- Job: holds the front of a rack shuttle's cover to the floor tray behind it, with no screw.
- Tray: an upright tab, 2 mm thick, has a slot 10 wide and 14 high. Datum: the tab's front face, at the slot's centre.
- Cover: an aluminium sheet, 1.5 mm thick, rolled to an outer radius of 870 mm. The part is fixed to it for good, 150 mm to one side of its middle, where the inner face stands 5.4 mm in front of the datum and slants by 10°.
- Motion: the cover slides straight in over the last 60 mm. The tray's edge may then be up to 5 mm too high or too low.
- Load: tray and electrics weigh up to about 8 kg. Half hangs at the front on two such parts, so 20 N each.
- No rattle up and down; sideways the fit may be loose.
- 1,200 a year.

The part must find a slot that may be 5 mm off, and then hold it closely. A flat tongue does both. It is laser-cut from 2 mm 5052 sheet, which can be welded to the cover and coated with it, and it stands upright, so the 20 N act on its stiff edge.

The nose tapers over 20 mm, from 13.4 high down to 2.4, so it enters up to 5.8 above or below the slot's middle. Behind the taper, a parallel land of 8 mm passes through the tab with 0.3 of play above and below. Across the slot, 2 mm of sheet in 10 leaves 4 on each side for the welder.

The root is 24 high, for a longer weld. Its shoulder stops 2 in front of the tab, so the cover's screws settle the final position and not this part.

The part in build123d (millimetres):

```python
"""Cover lug. Welded upright inside the cover's rolled front (BOW). Its pointed nose finds the slot of the tray's tab (CATCH) from above or below.

X points forward, to the cover, and Z up. The brief's datum is at x = CATCH_X = 736, y = 0, z = 0.
"""

import math
from build123d import *

THIN = 1.5
SHEET = 2
BOW_R = 870
BOW_X = -114
CATCH_X = 736
CATCH_SLOT = (10, 14)
LUG_Y = 150
LUG_ROOT = 24
LUG_NOSE = 20
LUG_LEAD_IN = 5.5
LUG_PLAY = 0.3


def outline(*corners):
    """A sketch through corners (u, v), or (u, v, radius) where one is rounded."""
    with BuildSketch() as sketch:
        Polygon(*[corner[:2] for corner in corners], align=None)
        for u, v, *radius in corners:
            if radius:
                fillet(sketch.vertices().sort_by_distance((u, v, 0))[0], radius[0])
    return sketch.sketch


def pad(sketch, plane, amount, mode=Mode.ADD):
    extrude(plane * sketch, amount=amount, dir=plane.z_dir, mode=mode)


def bow_x(y):
    return BOW_X + math.sqrt(BOW_R**2 - y**2)


root, neck, nose = bow_x(LUG_Y + SHEET / 2) - THIN - 0.1, CATCH_X + 2, CATCH_X - SHEET - 4
land = CATCH_SLOT[1] / 2 - LUG_PLAY
half = [(root, LUG_ROOT / 2), (neck, LUG_ROOT / 2, 1), (neck, land, 0.5), (nose, land), (nose - LUG_NOSE, land - LUG_LEAD_IN, 1)]
with BuildPart() as part:
    pad(outline(*half, *[(x, -z, *r) for x, z, *r in half[::-1]]), Plane.XZ.offset(-SHEET / 2), SHEET)

result = part.part
```
